Design the end plate of a small linear slide that keeps tape under tension. Each slide has one at either end, so 200 are needed a year. Positions are from the axis of the slide's air cylinder.

- The cylinder's M10 x 1 end passes through on the axis and is clamped by a nut outside.
- Two 8 mm shafts end in the plate, 23 mm to each side.
- At one end of the slide, two shock absorbers with M6 x 0.5 threads sit 19 mm to each side and 8.5 mm above the axis. When the tape breaks they stop 2.85 J in 4.5 mm.
- The plate stands on a sheet floor 13.5 mm below the axis. Two M4 screws come up through it, 12 mm to each side.
- There are 33 mm between floor and lid, and 68 mm between the side rails.
- A fitter must not be able to mount it the wrong way up.

One plate that serves both ends halves the set-ups, so I look for symmetry. The axis is 13.5 mm over the floor. At 27 mm high the plate is the same above and below, and it clears the lid. It is 58 mm wide and 8 mm thick.

All four absorber threads are there, 19 mm out and 8.5 mm up and down, though only two are used at one end. Both long edges have the two M4 threads. Either edge may stand on the floor.

The shafts sit in fitted seats 5 mm deep, so the plates trap them endwise when the cylinder's nuts are tight. A 4.5 mm hole runs on through each seat.

The stop gives 2.85 / 0.0045 = 630 N on average. All of it goes into the floor through the M4 screws. The cylinder ties the two plates together, so the four screws of both share it: about 160 N each, or 18 N/mm² on a stress area of 8.78 mm². That is little for a steel screw, even if the peak is twice the average.

I mill it from 6061 flat bar. Shaft seats and absorber threads are cut in one set-up, which keeps the shafts parallel.

CAD program (CadQuery, mm):

```python
"""Cross plate. Tapped alike in and along both long edges, so that either may stand on the deck's floor."""

from math import radians, tan
import cadquery as cq

PITCH = {3: 0.5, 4: 0.7, 5: 0.8, 6: 1, 8: 1.25, 12: 1}  # M12 is fine pitch
CORE = {3: 2.5, 4: 3.3, 5: 4.2, 6: 5, 8: 6.8, 12: 11}
POINT = tan(radians(20)) / 2  # height of a 140 degree drill point over its diameter
LEAD_IN = 0.4
CROSS_T = 8
CROSS_W = 58
CROSS_H = 27
CROSS_SCREW_B = 12
DANCER_ROD_B = 23
DANCER_ROD_D = 8
DANCER_ROD_SEAT = 5
ABSORBER_B = 19
ABSORBER_H = 8.5
ABSORBER_D = 6


def tapped(d, depth):
    """A blind thread over a core hole that runs three pitches deeper."""
    core = CORE[d]
    core_depth = depth + 3 * PITCH[d]
    return (
        cq.Workplane("XY")
        .polyline([
            (0, 0),
            (d / 2, 0),
            (d / 2, -depth),
            (core / 2, -depth),
            (core / 2, -core_depth),
            (0, -core_depth - core * POINT),
        ])
        .close()
        .revolve(360, (0, 0, 0), (0, 1, 0))
    )


part = (
    cq.Workplane("XY")
    .rect(CROSS_W, CROSS_H)
    .extrude(-CROSS_T)
    .faces(">Z")
    .workplane(origin=(0, 0, 0))
    .pushPoints([(-DANCER_ROD_B, 0), (DANCER_ROD_B, 0)])
    .cboreHole(4.5, DANCER_ROD_D, DANCER_ROD_SEAT)
    .faces(">Z")
    .edges("%CIRCLE")
    .chamfer(LEAD_IN)
    .faces(">Z")
    .workplane(origin=(0, 0, 0))
    .hole(10.5)
    .rarray(2 * ABSORBER_B, 2 * ABSORBER_H, 2, 2)
    .hole(ABSORBER_D)
)

for b in (-CROSS_SCREW_B, CROSS_SCREW_B):
    screw = tapped(4, 9.5).translate((b, CROSS_H / 2, -CROSS_T / 2))
    part = part.cut(screw).cut(screw.mirror("XZ"))

result = part
```
